A cable enters the plug of a pneumatic valve through a rubber grommet. This nut squeezes the grommet until it grips and seals the cable, which may be 4.5 to 6.5 mm thick.

The nut screws into a plastic barrel with a Pg7 thread (12.5 × 1.27 mm), 9.5 mm deep from the mouth. Measured from that mouth, a loose steel washer lies 7.0 mm inside when the grommet is relaxed. The washer is 11 mm across with a 7.5 mm hole. To close on the thinnest cable it must go 1.5 mm deeper; beyond that the nut should stop by itself.

Valves stand side by side, so nothing may reach outside the barrel's 15.4 mm diameter. Fitters already carry a 13 mm spanner for the silencers on the same valve. The plug is used indoors at −10 to 50 °C, and the nut may be undone when a cable is changed. We build 200,000 valves a year, with one nut each.

The travel of the washer sets the length of this nut. Its shank is 7.0 + 1.5 = 8.5 mm long, so the head meets the barrel's mouth just as the grommet has had its full squeeze. The shank's end is then still 1 mm short of the end of the thread. When the nut first touches the washer, 7 mm of thread is already engaged, or 5.5 turns.

The hexagon is 13 mm across flats for the fitter's spanner. Its corners measure 15.0 mm, inside the 15.4 mm allowed. It is 5.5 mm high, with the outer corners bevelled.

The bore narrows from 8.5 mm at the head to 8.3 mm at the shank's end. A 6.5 mm cable passes freely, and the end face still bears on the washer out to its rim. This bore also keeps the plastic between 2.0 and 2.3 mm thick at the thread's crests and the flats, so it cools evenly.

I mould it in PA6, which is tough enough for a spanner. At this volume the thread is formed in the tool, so nothing is cut afterwards.

The model, in CadQuery:

```python
"""Gland nut."""

from math import cos, radians, tan
import cadquery as cq

PG7 = (12.5, 1.27, 11.4)
DRAFT = 0.5
GLAND_END = 22.5
NUT_AF = 13
NUT_H = 5.5
NUT_GAP = 1.5
GLAND_FLOOR = 9.5
GROMMET_L = 5.5
CABLE_D = 6.5
WASHER_T = 0.5
NUT_SHANK = GLAND_END + NUT_GAP - GLAND_FLOOR - GROMMET_L - WASHER_T
Z = cq.Vector(0, 0, 1)


def pin(start, way, d, length, angle=DRAFT):
    """A rod that narrows along its way."""
    return cq.Solid.makeCone(d / 2, d / 2 - length * tan(radians(angle)), length, cq.Vector(*start), way)


nut = (
    cq.Workplane("XY")
    .polygon(6, NUT_AF / cos(radians(30)))
    .extrude(NUT_H, taper=DRAFT)
    .intersect(cq.Workplane(obj=pin((0, 0, 0), Z, NUT_AF + 2 * NUT_H + 0.8, NUT_H, 45)))
    .union(cq.Workplane("XY").circle(PG7[0] / 2).extrude(-NUT_SHANK))
    .cut(cq.Workplane(obj=pin((0, 0, NUT_H), -Z, CABLE_D + 2, NUT_H + 9)))
)

result = nut
```
